Punched sheets are stacked on this part, and a swinging ring closes on its tip. Take z from the cover face.

It is fixed in a 4.2 mm hole in steel sheet lying between z = 1.6 and 2.8, with only the 1.6 mm below it free. The sheets have 6 mm holes and stack 50 mm high. A clamp grips the part 2 mm above them.

The ring's end has a cup: 2.5 mm bore, 2.6 mm deep, with a 90° chamfer to 3.5 mm. When shut, the cup's mouth is centred at z = 65.5, 3.7 mm toward the ring's hinge, and its axis leans 45° that way. The hinge is 39 mm from the hole, at z = 3.3.

The paper pushes sideways with 31 N at mid-stack. Sheets must slide over the joint. No rust. 2,000,000 a year.

I cold head this from 4 mm C10C wire, then nickel plate it. The 31 N acts 25 mm above the collar and gives 775 Nmm, or 123 MPa.

A 6.5 mm collar, 1 mm high, sits on the sheet. The knurled tail is riveted from below into a matching 1 mm head, which leaves 0.6 mm to the cover. The knurl stops the post from turning.

The shank is straight up to z = 58.5. Stack and clamp need 3.8 + 50 + 2 = 55.8. It then bends 45° at an 8 mm radius to meet the cup.

The tip is a 1.5 mm peg on a 90° cone, on which the cup's chamfer seats. The cup leaves at about 15° to the peg's axis, so the peg tapers from 2.2 to 1.4 mm, also 15° a side, and cannot hook it.

CAD program (CadQuery, mm):

```python
"""Post. Headed with its collar and peg. The knurled tail swells into its hole when it is riveted, and keeps the post from turning."""

from math import cos, radians, sin, tan
import cadquery as cq

WIRE = 4
BASE_T = 1.2
ENTRY = 0.2  # the tail enters its hole with this play, and fills it once riveted
POST_Y = 39
RIB_H = 1.6
POST_STRAIGHT, POST_R, POST_TURN, POST_END = 58.5, 8, 45, 4
COLLAR_D, COLLAR_H = 6.5, 1
PEG_D, PEG_L, PEG_TIP = 2.2, 1.5, 0.4  # on each post's coned end; tapered, so that the cup swings off it
TIP_WAY = cq.Vector(0, -sin(radians(POST_TURN)), cos(radians(POST_TURN)))
KNEE = cq.Vector(0, POST_Y, POST_STRAIGHT + POST_R * tan(radians(POST_TURN / 2)))
POST_TIP = KNEE + TIP_WAY * (KNEE.z - POST_STRAIGHT + POST_END)
POINT_L = PEG_L + (WIRE - PEG_D) / 2
POINT = [(0, 0), (PEG_D / 2 - PEG_TIP, 0), (PEG_D / 2, -PEG_L), (WIRE / 2, -POINT_L)]  # radius, and height from the tip

bend_end = KNEE + TIP_WAY * (KNEE.z - POST_STRAIGHT)
wire_end = POST_TIP - TIP_WAY * POINT_L
path = (
    cq.Workplane("YZ")
    .moveTo(POST_Y, RIB_H + BASE_T)
    .lineTo(POST_Y, POST_STRAIGHT)
    .tangentArcPoint((bend_end.y, bend_end.z), relative=False)
    .lineTo(wire_end.y, wire_end.z)
)
wire = cq.Workplane("XY", origin=(0, POST_Y, RIB_H + BASE_T)).circle(WIRE / 2).sweep(path)

lower_collar = (
    cq.Workplane("XY", origin=(0, POST_Y, RIB_H - COLLAR_H))
    .circle(COLLAR_D / 2)
    .extrude(COLLAR_H)
    .faces("<Z")
    .edges()
    .fillet(COLLAR_H / 2)
)
upper_collar = (
    cq.Workplane("XY", origin=(0, POST_Y, RIB_H + BASE_T))
    .circle(COLLAR_D / 2)
    .extrude(COLLAR_H)
    .faces(">Z")
    .edges()
    .fillet(COLLAR_H / 2)
)
tail = cq.Workplane("XY", origin=(0, POST_Y, RIB_H)).circle((WIRE + ENTRY) / 2).extrude(BASE_T)

peg = (
    cq.Workplane(cq.Plane(POST_TIP, (1, 0, 0), cq.Vector(1, 0, 0).cross(TIP_WAY)))
    .polyline(POINT + [(0, -POINT_L)])
    .close()
    .revolve(360, (0, 0, 0), (0, 1, 0))
)

result = tail.union(lower_collar).union(upper_collar).union(wire).union(peg)
```
